- Tilting wrist body of a robot, with a right-angle gear pair and the flange's reducer inside.
- Datum, mm: where bend axis (y) and flange axis (pointing down, -z) cross.
- Fork: 67 wide.
- Bend reducer, +y side: output face at y 18, Ø14 pilot, six M4 threads on Ø30, Ø4 pin on Ø26. Its fixed Ø48 body takes a 48 x 60 x 7 seal. The screws are driven from the other side, on Ø8 washers.
- Other side: bearing 40 x 52 x 7 from y -20 outward, then a 40 x 52 x 5 seal.
- Flange reducer: seat at z -60, Ø45 body, Ø56 flange, six M3 on Ø50.5; 40 x 58 x 7 seal at z -77.
- Its input bearing, Ø24 x 8, stops at z -21.5.
- Home notches for a 3 mm key: one in the barrel's +y end, facing +x, to match the fork's; one in the nose, facing +y, to match the flange's.
- Peak torques: 43 N m bend, 23 N m flange.
- Greased inside, IP67 outside. 200 a year.

Two bored axes must cross exactly in a small, grease-tight body. I cast it in A356 in sand, with a cored gear chamber, and bore it from both sides and from the nose.

The barrel is Ø73 and 65 mm long, 1 mm clear of each fork cheek. A 4 mm web, from y 14 to 18, takes the bend reducer's output. Its screws sit inside the gear chamber, which is bored to Ø39: six washers on Ø30 span 38 mm and just pass. They go in through the bearing's 40 mm bore, before the gears do.

The nose is Ø65 and leaves 3.5 mm round the Ø58 seal seat, but 2 mm at the home notch. Above the reducer, a ledge with a Ø22 opening stops the input bearing's outer ring.

Two M5 ports, front and back, let old grease out as new goes in. The front also has a pad with two M4 holes for a hose bracket. The draft slopes the cast pad 1.5° each way from y 0, and a flat bracket would rock on the ridge, 0.3 mm off the pad at each hole. So below z -28 the pad is milled flat to x -34.5, and the holes are drilled to their full depth from there. That takes 1.2 mm off at the holes, so the face cleans up even where the sand casting comes out low.

The model, in build123d:

```python
"""Wrist housing."""

import functools
import math
from build123d import *

PITCH = {3: 0.5, 4: 0.7, 5: 0.8}
CLEAR = {3: 3.4, 4: 4.5, 5: 5.5}
DRILL_POINT = 0.3  # height of a drill's point, in diameters
TAP_LEAD = 2  # pitches drilled past the thread
LEAD_IN = 0.5
DRAFT, CAST_R = 1.5, 3
BARREL_R, BARREL_Y = 36.5, 32.5
TOP_PAD, TOP_PAD_Z, TOP_PAD_R, TOP_PAD_SLOPE = 26, 38, 3, 20
BROW_X, BROW_W, BROW_TOP, BROW_Z, BROW_R, BROW_EDGE = -36, 44, 2, -34, 3, 2
POINTER_X, POINTER_W, POINTER_TIP, POINTER_BASE = -37.2, 12, 1, -7
CHIN_W, CHIN_Z, CHIN_HOLE_Y, CHIN_HOLE_Z = 35, -41, 13, -35
CHIN_FACE_X, CHIN_FACE_TOP = -34.5, -28  # the hose bracket's seat, milled flat across the draft
GREASE_Y, GREASE_Z = 5, -15
WRIST_NECK_D, WRIST_NECK_Z, NOSE_D, NOSE_Z = 56, -49, 65, -77
LUG_L, LUG_W, LUG_SLOPE, LUG_Z = 67, 40, 54, -74.5
CHAMBER_D, CHAMBER_Y, B_FACE_Y, WRIST_WALL = 39, 14, 18, 7
B_SEAL = (48, 60, 7)
T_SEAL = (40, 58, 7)
TRUNNION_BEARING = (40, 52, 7)
T_BEARING = (8, 24, 8)
TRUNNION_END_Y, WRIST_THREAD, T_WEB_Z, T_LEDGE_D = 20, 6, -31, 22
RING_RELIEF_D, RING_RELIEF = 48, 0.5  # the shoulder touches the trunnion bearing's outer ring only
SEAT_N7 = 0.02
NOTCH_W = 3
NOTCH_RUN = 8
BARREL_NOTCH = (34, 5)
NOSE_NOTCH = (31, 4)
B_BODY_D = 48
B_OUTPUT_PCD = 30
B_PILOT_D = 14
B_OUTPUT_SCREWS = 6
B_DOWEL_D = 4
B_DOWEL_PCD = 26
B_DOWEL_ANGLE = -90
T_BODY_D = 45
T_FLANGE_D = 56
T_PCD = 50.5
T_SCREWS = 6
T_SEAT_Z = -60
T_TOP_Z = -36
DOWEL_LEAD_IN = 0.3
MITRE_BACK = 21
SHIM = (8.1, 12, 0.5)  # behind each mitre gear, picked from 0.3 to 0.7 in steps of 0.05 to set its mounting distance
T_LEDGE_Z = -MITRE_BACK - SHIM[2]
FAR, NEAR, AFT, FORE, DOWN = Rot(-90, 0, 0), Rot(90, 0, 0), Rot(0, 90, 0), Rot(0, -90, 0), Rot(180, 0, 0)
UNDER = (Align.CENTER, Align.CENTER, Align.MAX)
WRIST_PORTS, WRIST_PORT_DEPTH = (Pos(BROW_X, GREASE_Y, GREASE_Z) * FORE, Pos(BARREL_R, 0, 0) * AFT), 13


def circle_of(pcd, count, start=0):
    """Points evenly spaced on a pitch circle."""
    return [at_angle(pcd, start + 360 * k / count) for k in range(count)]


def at_angle(pcd, angle):
    return (pcd / 2 * math.cos(math.radians(angle)), pcd / 2 * math.sin(math.radians(angle)))


def turned(*points):
    """A solid of revolution about z, from (radius, z) points."""
    with BuildPart() as body:
        with BuildSketch(Plane.XZ):
            Polygon(*points, align=None)
        revolve(axis=Axis.Z)
    return body.part


def bore(d, depth, lead_in=LEAD_IN):
    """The room of a flat-bottomed bore below z = 0, with its lead-in."""
    return turned((0, 0), (d / 2 + lead_in, 0), (d / 2, -lead_in), (d / 2, -depth), (0, -depth))


def tapped(d, depth):
    """The room of a blind tapped hole below z = 0."""
    core, floor = (d - PITCH[d]) / 2, depth + TAP_LEAD * PITCH[d]
    return turned((0, 0), (d / 2, 0), (d / 2, -depth), (core, -depth), (core, -floor), (0, -floor - 2 * core * DRILL_POINT))


def grease_port(depth):
    """The room of an M5 port below z = 0, tapped through; it takes a nipple at service."""
    return turned((0, 1), (2.5, 1), (2.5, -depth), (0, -depth))


def notch(root, length):
    """The room of a home notch below z = 0, open toward +x."""
    with BuildPart() as room:
        with BuildSketch():
            with Locations((root + NOTCH_RUN / 2, 0)):
                SlotOverall(NOTCH_RUN, NOTCH_W)
        extrude(amount=-length)
    return room.part


def front_pad(width, bottom):
    with BuildPart() as pad:
        with BuildSketch(Plane.XZ):
            with Locations((BROW_X / 2, (BROW_TOP + bottom) / 2)):
                RectangleRounded(-BROW_X, BROW_TOP - bottom, BROW_R)
        extrude(amount=width / 2, both=True, taper=DRAFT)
        fillet([edge for end in pad.faces().filter_by(Plane.XZ) for edge in end.edges()], BROW_EDGE)
    return pad.part


def top_pad():
    with BuildPart() as pad:
        with BuildSketch(Plane.XY.offset(TOP_PAD_Z + 1)):
            RectangleRounded(TOP_PAD - 1, TOP_PAD - 1, TOP_PAD_R)
        extrude(amount=-8, taper=-TOP_PAD_SLOPE)
        with BuildSketch(Plane.XZ):
            Rectangle(2 * TOP_PAD, 2 * TOP_PAD_Z)
        extrude(amount=TOP_PAD, both=True, taper=DRAFT, mode=Mode.INTERSECT)
    return pad.part


@functools.cache
def wrist_body(stock=0, nose_stock=0):
    """The outside of the wrist housing, parted at Y = 0; the stocks lengthen barrel and nose."""
    lean, end = math.tan(math.radians(DRAFT)), BARREL_Y + stock
    neck, reach = WRIST_NECK_D / 2, NOSE_D * 0.7
    rim, edge = BARREL_R - BARREL_Y * lean, BARREL_Y - 1
    barrel = turned((0, -end), (rim - 1 - stock, -end), (rim, -edge), (BARREL_R, 0), (rim, edge), (rim - 1 - stock, end), (0, end))
    cone = turned((0, 0), (neck, 0), (neck, WRIST_NECK_Z), (reach, WRIST_NECK_Z - (reach - neck) * math.tan(math.radians(LUG_SLOPE))), (reach, 2 * NOSE_Z), (0, 2 * NOSE_Z))
    with BuildPart() as body:
        with BuildSketch(Plane.XZ):
            Rectangle(LUG_L, -LUG_Z, align=(Align.CENTER, Align.MAX))
        extrude(amount=LUG_W / 2, both=True, taper=DRAFT)
        fillet([edge for edge in body.edges().filter_by(Axis.Z) if abs(edge.center().Y) > 1], 2)
        Cylinder(NOSE_D / 2, nose_stock - NOSE_Z, align=UNDER)
        add(cone, mode=Mode.INTERSECT)
        with Locations(FAR):
            add(barrel)
        add([front_pad(BROW_W, BROW_Z), front_pad(CHIN_W, CHIN_Z), top_pad()])
        with BuildSketch(Plane.YZ.offset(POINTER_X)):  # the raised pointer
            Polygon((0, POINTER_TIP), (-POINTER_W / 2, POINTER_BASE), (0, POINTER_BASE - 0.5), (POINTER_W / 2, POINTER_BASE), align=None)
        extrude(amount=3)
    return body.part


def wrist_room():
    """The cored grease chamber round the mitre gears, and the hollow in the neck."""
    with BuildPart() as room:
        with BuildSketch(Plane.XZ.offset(2 - CHAMBER_Y)):
            Circle(BARREL_R - WRIST_WALL)
            with Locations((0, 1 - CHAMBER_D / 2)):
                Rectangle(2 * BARREL_R, 2 * BARREL_R, align=(Align.CENTER, Align.MIN), mode=Mode.INTERSECT)
        extrude(amount=CHAMBER_Y + TRUNNION_END_Y - 5)
        with Locations((0, 0, T_WEB_Z)):
            Cylinder(T_BODY_D / 2 - 2, T_WEB_Z - T_SEAT_Z + 1.5, align=UNDER)
        fillet(room.edges(), CAST_R)
    return room.part


with BuildPart() as housing:
    add(wrist_body())
    add(wrist_room(), mode=Mode.SUBTRACT)
    # Far side: seal seat, room for the B unit, its pilot, screws and dowel
    with Locations(FAR * Pos(0, 0, BARREL_Y)):
        add(bore(B_SEAL[1], B_SEAL[2]), mode=Mode.SUBTRACT)
        add(bore(B_BODY_D + 2, BARREL_Y - B_FACE_Y), mode=Mode.SUBTRACT)
    with Locations(FAR * Pos(0, 0, B_FACE_Y)):
        add(bore(B_PILOT_D, B_FACE_Y), mode=Mode.SUBTRACT)
        with Locations(*circle_of(B_OUTPUT_PCD, B_OUTPUT_SCREWS)):
            Cylinder(CLEAR[4] / 2, B_FACE_Y - CHAMBER_Y, align=UNDER, mode=Mode.SUBTRACT)
        with Locations(at_angle(B_DOWEL_PCD, B_DOWEL_ANGLE)):
            add(bore(B_DOWEL_D, B_FACE_Y - CHAMBER_Y, DOWEL_LEAD_IN), mode=Mode.SUBTRACT)
    # Near side: seat of bearing and seal, through which the B unit's screws and washers pass, and the gear chamber
    with Locations(NEAR * Pos(0, 0, BARREL_Y)):
        add(bore(TRUNNION_BEARING[1] - SEAT_N7, BARREL_Y - TRUNNION_END_Y), mode=Mode.SUBTRACT)
        Cylinder(RING_RELIEF_D / 2, BARREL_Y - TRUNNION_END_Y + RING_RELIEF, align=UNDER, mode=Mode.SUBTRACT)
        add(bore(CHAMBER_D, BARREL_Y + CHAMBER_Y), mode=Mode.SUBTRACT)
    # Nose: seal seat, seat of the T unit, seat of its bearing under a ledge
    with Locations(Pos(0, 0, NOSE_Z) * DOWN):
        add(bore(T_SEAL[1], T_SEAL[2]), mode=Mode.SUBTRACT)
        add(bore(T_FLANGE_D + 0.6, T_SEAT_Z - NOSE_Z), mode=Mode.SUBTRACT)
    for z, d, depth in ((T_SEAT_Z, T_BODY_D, T_TOP_Z - T_SEAT_Z + 1), (T_WEB_Z, T_BEARING[1], T_LEDGE_Z - T_WEB_Z), (T_WEB_Z, T_LEDGE_D, -T_WEB_Z)):
        with Locations(Pos(0, 0, z) * DOWN):
            add(bore(d, depth), mode=Mode.SUBTRACT)
    with Locations(*(Pos(*p, T_SEAT_Z) * DOWN for p in circle_of(T_PCD, T_SCREWS))):
        add(tapped(3, WRIST_THREAD), mode=Mode.SUBTRACT)
    # Front: a milled seat and two holes for a hose bracket, and the grease inlet; the outlet is at the back
    with Locations((CHIN_FACE_X, 0, CHIN_FACE_TOP)):
        Box(10, BROW_W + 10, 20, align=(Align.MAX, Align.CENTER, Align.MAX), mode=Mode.SUBTRACT)
    with Locations(*(Pos(CHIN_FACE_X, y, CHIN_HOLE_Z) * FORE for y in (-CHIN_HOLE_Y, CHIN_HOLE_Y))):
        add(tapped(4, WRIST_THREAD), mode=Mode.SUBTRACT)
    with Locations(*WRIST_PORTS):
        add(grease_port(WRIST_PORT_DEPTH), mode=Mode.SUBTRACT)
    for place, size in ((FAR * Pos(0, 0, BARREL_Y), BARREL_NOTCH), (Pos(0, 0, NOSE_Z) * DOWN * Rot(0, 0, -90), NOSE_NOTCH)):
        with Locations(place):
            add(notch(*size), mode=Mode.SUBTRACT)

result = housing.part
```
